In a children's construction kit, shafts turn in 6 mm holes and need a collar that stops them sliding out. The shaft is a six-pointed star, 5.75 mm over its points and 3.9 mm over its roots, and its ends are chamfered by 0.5 mm. The collar bears against a block's face, where the boss round the hole is 10 mm across. In one place it sits in a round well 6.4 mm deep, which narrows from 10.9 mm at the mouth to 10.7 mm at the floor. It carries up to 0.5 N of hanging weight and some tugging, 10 N in all. On a door's hinge it also holds a soft spacer, 55 Shore A and 3.6 mm long, squeezed by 0.2 mm, which pushes back all the time with about 11 N (3 MPa x 66 mm² x 0.2 / 3.6). So it must not creep under 21 N, yet a child must be able to slide it with about 35 N. The points have to be found by eye before pressing. Yearly need: 160,000.

The grip has to fall between 21 and 35 N without a screw or clip. A bore tight all round would be stiff and sensitive to the mould, so this one grips only two opposite points, by 0.03 mm each. The other four have 0.03 mm of clearance. The collar springs slightly oval, for an estimated 20 to 30 N, still to be tested. The low end is 1 N short for the hinge. If the test shows it, the mould's core is ground back by 0.005 mm at the two tight points, for about a sixth more grip. The test has to include some weeks on the shaft, because ABS relaxes.

It is moulded in ABS, 10.4 mm across the flanges and 6.4 mm long, so it covers the boss and fills the well's depth. Between the flanges the waist is 8.2 mm, which leaves about 1.2 mm of wall to spring and gives a fingernail something to pull on. Two slides form the waist.

Both ends are alike, so it goes on either way round. A lead-in cone, 4.7 mm across, guides the bore's inner ridges into the shaft's grooves; the chamfer on the shaft's end leads in the two tight points, which the cone doesn't reach. A small slot in each end face marks one point of the star.

CAD program (CadQuery, mm):

```python
"""Bush."""

from math import cos, radians, sin
import cadquery as cq

LEAD_IN = 0.4
STAR_ROOT, STAR_APEX, SHAFT_D = 1.95, 3.25, 5.75
STAR_GRIP, STAR_SLIP, STAR_PLAY = 0.03, 0.03, 0.04  # a side: squeeze at the two points on x, clearance at the other four, clearance at the flanks
BUSH_D, BUSH_WAIST, BUSH_FLANGE, BUSH_LENGTH = 10.4, 8.2, 1.5, 6.4


def polar(radius, angle):
    return radius * cos(radians(angle)), radius * sin(radians(angle))


def turned(*profile):
    """A solid of revolution about z, from (radius, z) corners."""
    return cq.Workplane("XZ").polyline(profile).close().revolve(360, (0, 0, 0), (0, 1, 0))


def star_bore(length):
    """The bore for the shafts' six-point section, with a lead-in at both ends."""
    tips = (
        cq.Workplane("XY")
        .circle(SHAFT_D / 2 + STAR_SLIP)
        .extrude(length)
        .cut(cq.Workplane("XY").rect(2 * SHAFT_D, STAR_ROOT).extrude(length))
        .union(cq.Workplane("XY").circle(SHAFT_D / 2 - STAR_GRIP).extrude(length))
    )
    bore = (
        cq.Workplane("XY")
        .polyline([polar(STAR_ROOT + STAR_PLAY if k % 2 else STAR_APEX + 2 * STAR_PLAY, 30 * k) for k in range(12)])
        .close()
        .extrude(length)
        .intersect(tips)
    )
    for z, way in ((0, 1), (length, -1)):
        bore = bore.union(turned((0, z), (STAR_ROOT + LEAD_IN, z), (0, z + way * (STAR_ROOT + LEAD_IN))))
    return bore


r, waist, f, length = BUSH_D / 2, BUSH_WAIST / 2, BUSH_FLANGE, BUSH_LENGTH
result = (
    turned((0, 0), (r - 0.1, 0), (r, f), (waist, f + 0.6), (waist, length - f - 0.6), (r, length - f), (r - 0.1, length), (0, length))
    .cut(star_bore(length))
    .cut(cq.Workplane("XY").box(r - 1.8, 1, 1.6).translate((r / 2, 0, 0)))  # marks a point of the star
    .cut(cq.Workplane("XY").box(r - 1.8, 1, 1.6).translate((r / 2, 0, length)))
)
```
